- Closes a drone's rotor nacelle from below and clamps the servo inside. One kind must serve both wings: 6,000 a year.
- Datum: nacelle middle plane, y aft from the wing's leading edge, z up.
- The shell above is 19.2 mm wide with 1 mm walls, from y −57, and ends at z 48.3. A seat 24.6 mm wide follows from y 5 to 29.5.
- 2.2 mm tapping screws from below: ±7.8 mm at y 9.5 and 24; ±6.5 mm at y −27.1.
- The servo rests on the floor from y −52.8 to −29.3. Ribs in the shell bear on its top at y −48.3 and −33.2. At a stall of 0.38 N·m it presses down with 19 N at its front end.
- Speed controller 12 × 20 mm at y −9, with a heat sink 9 × 18 × 6 mm under it, which must reach the rotor's wash.
- Three 1.5 mm motor leads leave at y −22.5; other leads come in from the wing.

One floor fits both nacelles if it is symmetrical about the middle plane, so every hole is paired or central. It is injection moulded in PA6-GF30, stiff enough to clamp the servo while only 1.9 mm thick.

The worst case is a jam that presses the servo's front end down, 25.7 mm ahead of the front screws. 19 N there bends the section between the screw holes to about 60 MPa, and the one at the lead slot behind them to 75 MPa at most. The material carries that, but the nose gives by more than 1 mm, which I accept for a stall.

A window of 9.6 × 18.6 mm lets the heat sink hang out in the wash. It is smaller than the speed controller, which therefore sits on its rim and closes it. A slot of 7.5 × 4 mm passes the motor leads, and a trough 0.9 mm deep at the rear takes those from the wing.

Two lips, 1.5 mm high, centre the floor in the shell with 0.1 mm of room. Round pads give the front screw heads a flat seat near the rounded edges.

CAD program (FreeCAD, mm):

```python
"""Nacelle floor."""

import math

import FreeCAD as App
import Part
from FreeCAD import Vector

FIT = 0.1  # room between each lip and the shell's wall
PLAY = 0.3  # room round the heat sink in its window
TAPER = 1
CHANNEL_WIDTH = 8
NACELLE_WIDTH = 19.2
NACELLE_Y = (-57, 26.5)
NACELLE_Z = (46.4, 59.6)
NACELLE_RADIUS = 2.4
SADDLE_WIDTH, SADDLE_Y = 24.6, (5, 29.5)  # the seat in the wing begins at the first y
FLOOR_TOP, NACELLE_WALL = 48.3, 1
BOSS_D = 4.6  # of the pads under the front screws' heads
NACELLE_SCREW_X = 7.8
NACELLE_SCREW_Y = (9.5, 24)
NACELLE_SCREW_Z = 46.2
TAPPING_CLEAR = 2.4
LEAD_SLOT_Y = -22.5
LEAD_SLOT_SIZE = (7.5, 4)
FLOOR_SCREW_X, FLOOR_SCREW_Y = 6.5, -27.1  # they draw the floor up against the servo
ESC_Y = -9
SINK_SIZE = (9, 18, 6)


def about(middle, size):
    return middle - size / 2, middle + size / 2


def block(xs, ys, zs):
    """A box between the given limits."""
    size = [abs(b - a) for a, b in (xs, ys, zs)]
    return Part.makeBox(*size, Vector(min(xs), min(ys), min(zs)))


def round_bar(start, end, d):
    way = Vector(*end) - Vector(*start)
    return Part.makeCylinder(d / 2, way.Length, Vector(*start), way)


def wedge(xs, ys, zs, angle=TAPER):
    """A drafted box, which narrows toward the second height; a negative angle widens it."""
    inset = (zs[1] - zs[0]) * math.tan(math.radians(angle))
    outlines = []
    for z, d in ((zs[0], 0), (zs[1], inset)):
        x0, x1, y0, y1 = xs[0] + d, xs[1] - d, ys[0] + d, ys[1] - d
        outlines.append(Part.makePolygon([Vector(x0, y0, z), Vector(x1, y0, z), Vector(x1, y1, z),
                                          Vector(x0, y1, z), Vector(x0, y0, z)]))
    return Part.makeLoft(outlines, True, True)


def slot(y, size, zs):
    """An upright slot, long in x, with round ends."""
    r = size[1] / 2
    x, z = size[0] / 2 - r, zs[0]
    wire = Part.Wire([
        Part.LineSegment(Vector(-x, y - r, z), Vector(x, y - r, z)).toShape(),
        Part.Arc(Vector(x, y - r, z), Vector(x + r, y, z), Vector(x, y + r, z)).toShape(),
        Part.LineSegment(Vector(x, y + r, z), Vector(-x, y + r, z)).toShape(),
        Part.Arc(Vector(-x, y + r, z), Vector(-x - r, y, z), Vector(-x, y - r, z)).toShape(),
    ])
    return Part.Face(wire).extrude(Vector(0, 0, zs[1] - zs[0]))


def floor_screws():
    return [(side * FLOOR_SCREW_X, FLOOR_SCREW_Y) for side in (-1, 1)]


def nacelle_screws():
    return [(side * NACELLE_SCREW_X, y) for side in (-1, 1) for y in NACELLE_SCREW_Y]


def floor_cores():
    """Moulded from above: a trough and a slot for the leads, the window for the heat sink, and the screws' holes."""
    through = (NACELLE_SCREW_Z, FLOOR_TOP)
    return [wedge(about(0, CHANNEL_WIDTH), (SADDLE_Y[0] - 1, SADDLE_Y[1] + 1), (FLOOR_TOP - 0.9, FLOOR_TOP), angle=-TAPER),
            slot(LEAD_SLOT_Y, LEAD_SLOT_SIZE, through),
            wedge(about(0, SINK_SIZE[0] + 2 * PLAY), about(ESC_Y, SINK_SIZE[1] + 2 * PLAY), through, angle=-TAPER),
            *[round_bar((x, y, through[0]), (x, y, through[1]), TAPPING_CLEAR) for x, y in nacelle_screws() + floor_screws()]]


inside, bottom, front = NACELLE_WIDTH - 2 * NACELLE_WALL - 2 * FIT, NACELLE_Z[0], NACELLE_Y[0]

floor = block(about(0, NACELLE_WIDTH), (front, SADDLE_Y[0]), NACELLE_Z)
floor = floor.makeFillet(NACELLE_RADIUS, [e for e in floor.Edges if e.Length > SADDLE_Y[0] - front - 0.01])
floor = floor.makeFillet(1, [e for e in floor.Edges if e.CenterOfMass.y < front + 0.01])
floor = floor.cut(block(about(0, NACELLE_WIDTH + 2), (front - 1, SADDLE_Y[0] + 1), (FLOOR_TOP, NACELLE_Z[1] + 1)))

added = [round_bar((x, y, bottom), (x, y, FLOOR_TOP), BOSS_D) for x, y in floor_screws()]  # pads under the screws' heads
for side in (-1, 1):  # lips that centre it in the shell
    added.append(block((side * (inside / 2 - 1), side * inside / 2), (LEAD_SLOT_Y, -1), (FLOOR_TOP, FLOOR_TOP + 1.5)))
added.append(block(about(0, SADDLE_WIDTH), SADDLE_Y, (NACELLE_SCREW_Z, FLOOR_TOP)))
floor = floor.multiFuse(added).removeSplitter()

for core in floor_cores():
    floor = floor.cut(core)

result = floor.removeSplitter()
Part.show(result)
```
